Water that leaks inside a cabinet's high-voltage bay must collect under the bay's floor, where a float switch cuts off the high voltage once 5 mm stands there. The base frame is welded from steel tube and coated afterwards; its four rails, 140 mm high, enclose an opening of 1,650 x 1,130 mm. Measured up from the rails' lower edge, cross bearers begin at 80 mm, and the switch hangs from the floor with the end of its stem at 22 mm, 100 mm from the right rail and 30 mm from the rear one; one catch tray per cabinet makes 30 a year.

The frame's rails already stand on all four sides, so they can be the walls. A separate folded pan would need walls and corner joints of its own. What remains is a flat bottom of 1,648 x 1,128 x 2 mm, laser-cut and welded in all round. A sheet of the opening's full size would have no play between the rails, and would jam in a frame that comes out even a millimetre small. This one leaves a gap of 1 mm a side for the seam to bridge.

DC01 welds readily to the steel rails, and the paint that the frame gets anyway then covers sheet and seams together.

The sheet's upper face lies 21 mm above the rails' lower edge, which leaves 1 mm under the switch's stem. On a flat sheet the switch trips at 1.65 x 1.13 m x 5 mm = 9.3 litres. A sheet of this size dishes a little under its own weight, and water gathers in the middle first, so the real volume is to be tested. There are no holes: any opening would let the leak out before the switch sees it.

The part in FreeCAD (millimetres):

```python
"""Supply drip tray. Welded tight all round into the base frame, whose rails are its walls.

The origin is the middle of the sheet's underside, 19 mm above the rails' lower edge, and z points down.
"""

import FreeCAD as App
import Part
from FreeCAD import Vector

SUPPLY_L = 1770
DEPTH = 1250
POST = 60
SUPPLY_SPAN = SUPPLY_L - 2 * POST
END_SPAN = DEPTH - 2 * POST
SKIN_T = 2
WELD_GAP = 1  # on each side, so that the sheet goes in between the welded rails; the seam bridges it


def block(wide, deep, z0, z1):
    return Part.makeBox(wide, deep, z1 - z0, Vector(-wide / 2, -deep / 2, z0))


span = SUPPLY_SPAN

pan = block(span - 2 * WELD_GAP, END_SPAN - 2 * WELD_GAP, -SKIN_T, 0)

result = pan
Part.show(result)
```
